In front of each head of a tube-welding machine is a low steel box that carries the tube support. One plate closes the end that faces the work.

- Datum: top of the base plate, below the spindle axis; y to the back, z up.
- The box's two side plates are 12 mm thick and 58 mm high. Their outer faces are at y = −216 and y = 68, and their ends butt against this plate.
- A deck lies on top at z = 58. It is screwed to the side plates and must stay removable.
- Customers may later want to bolt on a small bracket, so offer some M10 threads.
- Both heads should use the same piece.
- Spatter falls here. 80 a year.

Its neighbours settle the outline: 284 mm from side to side and 58 mm high, so it ends flush with the side plates and the deck lies flat across it.

The thickness is my choice. M10 threads want about one diameter of steel, and 12 mm gives 1.2. It also matches the side plates, so all three can come from the same sheet of S235, laser cut and welded with the same setting.

I put in four M10 threads, at (15, 19), (−30, 19), (−30, 39) and (−75, 39). They go right through, so the plate can be turned over for the opposite head and one drawing serves both. The deck's screws go into the side plates, so the top edge stays plain.

Left open, the four threads could clog with spatter before a customer needs them. So after painting, and before the machine welds, each is closed with a greased M10 × 12 set screw, which is as long as the plate is thick and sits flush. Its socket faces outward and is packed with grease, so that a 5 mm key still gets it out.

CAD program (build123d, mm):

```python
"""Nose end, drawn lying flat: x is the brief's y (to the back), y is its z (up), and z runs through the plate's thickness."""

from build123d import *

PLATE_T = 12
FRONT_Y = -216
NOSE_REAR_Y = 68
NOSE_H = 58
NOSE_HOLES = [(15, 19), (-30, 19), (-30, 39), (-75, 39)]


def outline(points, r=0, mode=Mode.ADD):
    """Sketch: a polygon, its corners rounded by r."""
    face = Face(Wire.make_polygon(points))
    if face.normal_at().Z < 0:
        face = Face(Wire.make_polygon(points[::-1]))
    add(face.fillet_2d(r, face.vertices()) if r else face, mode=mode)


def span(x0, x1, y0, y1, r=0, mode=Mode.ADD):
    """Sketch: a rectangle between its sides."""
    outline([(x0, y0), (x1, y0), (x1, y1), (x0, y1)], r, mode)


def holes(points, d):
    """Sketch: round holes."""
    with Locations(*points):
        Circle(d / 2, mode=Mode.SUBTRACT)


with BuildPart() as plate:
    with BuildSketch():
        span(FRONT_Y, NOSE_REAR_Y, 0, NOSE_H)
        holes(NOSE_HOLES, 10)  # spare M10 threads, each closed with a set screw
    extrude(amount=PLATE_T)

result = plate.part
```
